A crane's leg hangs in a bracket that turns about an upright king pin. This piece joins the bracket's two cheeks to its sleeve at the top. The origin is the pin's axis; x points out along the leg.

- Sleeve: 60 mm outside diameter.
- Cheeks: inner faces at y = ±42, starting at x = 15 and running outward.
- In the worst case the cheeks push inward on the sleeve with 157 kN at this level.
- An 18 mm proximity switch looks down from a fixed deck, 62 mm from the axis, on the side away from the leg. It must see the bracket while the leg is within 11.25° of the middle of its working sector, and lose it outside. The leg is locked by a pin in steps of 7.5°, with a step at each end of the sector, so the nearest locked position outside is 18.75° from the middle.
- The switch's face is 2.5 mm above the piece.

Needed: 100 a year, for outdoor use.

One flat plate can do both jobs, so the switch needs no separate target that could be bent or lost. I cut it by laser from 12 mm S355.

The plate is 84 mm wide and fills the space between the cheeks, from x = -40 to 95, which gives each cheek an 80 mm seam. A 60 mm hole takes the sleeve. The thrust comes from the leg's side and presses the plate against the sleeve: 157,000 / (60 x 12) = 218 MPa in bearing. Only 12 mm of steel is left on each side of the hole, which is enough because the large force pushes and doesn't pull.

Behind the sleeve a tail reaches to x = -72, 10 mm past the switch's centre. At the ends of the sector the switch stands 62 x sin 11.25° = 12 mm off the tail's middle. The tail is 16 mm wide to each side, so its edge is 4 mm past the switch's centre there. One step further out the switch stands 62 x sin 18.75° = 19.9 mm off, 3.8 mm beyond the edge. It must therefore change over with the edge less than 3.8 mm from its centre, which is still to be tried with the switch that is bought, at its gap of 2.5 mm.

The part in build123d (millimetres):

```python
"""Bracket top."""

from functools import cache
from math import cos, dist, radians, sin
from build123d import *

BIG_BOSS = 60
SWITCH_R = 62
SWITCH_SECTOR = (30, 52.5)
CHEEK_GAP = 84
CHEEK_T = 12


def polar(r, angle):
    return r * cos(radians(angle)), r * sin(radians(angle))


def outline(*corners, on=Plane.XY):
    """A sketch through corners (x, y) or (x, y, radius)."""
    with BuildSketch() as sketch:
        points = [c[:2] for c in corners]
        area = sum(a[0] * b[1] - b[0] * a[1] for a, b in zip(points, points[1:] + points[:1]))
        Polygon(*points[::1 if area > 0 else -1], align=None)
        for r in sorted({c[2] for c in corners if len(c) == 3}):
            fillet([v for v in sketch.vertices() if any(c[2:] == (r,) and dist(c[:2], (v.X, v.Y)) < 1e-4 for c in corners)], r)
    return on * sketch.sketch


def holes(d, *spots):
    """Holes right through, along z."""
    with Locations(*spots):
        Cylinder(d / 2, 4000, mode=Mode.SUBTRACT)


@cache
def make_bracket_top():
    with BuildPart() as part:
        half, tail = CHEEK_GAP / 2, -SWITCH_R - 10
        cam = polar(SWITCH_R, (SWITCH_SECTOR[1] - SWITCH_SECTOR[0]) / 2)[1] + 4  # the tail that the sector switch sees
        extrude(outline((-40, -half, 18), (95, -half), (95, half), (-40, half, 18), (-40, cam, 4), (tail, cam, 3), (tail, -cam, 3),
                        (-40, -cam, 4)), CHEEK_T)
        holes(BIG_BOSS, (0, 0))
    return part.part


result = make_bracket_top()
```
